On each side of a wall-climbing robot one beam joins two wheel drives to two pivot lugs. Measured from the beam's middle, the drives sit on its outer face at 154 mm either way, each with an 11.92 mm spigot 2 mm long and four M4 threads at 8 mm each way from it; the lugs sit on the inner face at 65.5 mm either way, each with two M4 threads 9 mm above and below the centre line, and two wheel cables with their plugs cross at 14 mm either side of the middle. Each wheel pushes with up to 150 N away from the wall, 93 mm outboard of the drive's face, and in a turn with 100 N sideways at the wall, 44 mm below the centre line. The beam works outdoors in the wet, and 100 are needed a year.

Twist sets the thickness. Each wheel's 150 N acts 97 mm from the middle of the beam, and a turn adds 100 N × 44 mm, so 19 N m twists the 88.5 mm between drive and lug. In 30 × 8 mm aluminium that gives about 36 MPa of shear and 0.9° of lean at the tyre; a 5 mm plate would lean 3.3°. Bending at the lug's screw holes gives 17 MPa from the push and 40 MPa from the turn, which the alloy bears easily.

The section is a standard flat bar, so 340 mm is sawn off and only the holes and window are milled, in one set-up, which keeps both drives in line. A 12 mm bore takes each spigot, with a lead-in on the outer face, and 4.5 mm holes take the screws.

The cables pass through a slot of 84 × 16 mm. It lies between the lugs, where the two wheels' twist no longer runs. Anodising protects the beam outdoors.

The part in OpenSCAD (millimetres):

```openscad
// Rocker beam. Lies flat here: x along the robot, y its height.

$fn = 96;

FAN_PITCH = 115;
WHEEL_Y = 154;
FRAME_Y = FAN_PITCH / 2;
FRAME_T = 6;
LUG_T = 10;
LUG_SCREW_Z = 9;
BEAM_T = 8;
BEAM_H = 30;
BEAM_Y = 170;
BEAM_WINDOW = [84, 16];
LUG_Y = FRAME_Y + FRAME_T / 2;
COVER_SPIGOT_D = 12;
LEAD_IN = 0.4;
MOUNT_HOLES = 8;
CLEARANCE_M4 = 4.5;
SIDES = [1, -1];
eps = 0.01;

BEAM_HOLES = concat(
    [for (f = SIDES, u = SIDES, v = SIDES) [f * WHEEL_Y + u * MOUNT_HOLES, v * MOUNT_HOLES]],
    [for (f = SIDES, s = SIDES) [f * (LUG_Y + LUG_T / 2), s * LUG_SCREW_Z]]
);

module slot_overall(length, width) {
    hull()
        for (s = SIDES)
            translate([s * (length - width) / 2, 0])
                circle(d = width);
}

module drill(points, d, depth) {
    for (p = points)
        translate([p[0], p[1], -eps])
            cylinder(d = d, h = depth + 2 * eps);
}

// Chamfers the mouths of holes that go down from z.
module lead_in(points, z, d) {
    for (p = points)
        translate([p[0], p[1], z - LEAD_IN - eps])
            cylinder(r1 = d / 2 - eps, r2 = d / 2 + LEAD_IN + eps, h = LEAD_IN + 2 * eps);
}

module beam() {
    spigots = [for (f = SIDES) [f * WHEEL_Y, 0]];

    difference() {
        translate([-BEAM_Y, -BEAM_H / 2, 0])
            cube([2 * BEAM_Y, BEAM_H, BEAM_T]);
        translate([0, 0, -eps])
            linear_extrude(BEAM_T + 2 * eps)
                slot_overall(BEAM_WINDOW[0], BEAM_WINDOW[1]);
        drill(BEAM_HOLES, CLEARANCE_M4, BEAM_T);
        drill(spigots, COVER_SPIGOT_D, BEAM_T);
        lead_in(spigots, BEAM_T, COVER_SPIGOT_D);
    }
}

beam();
```
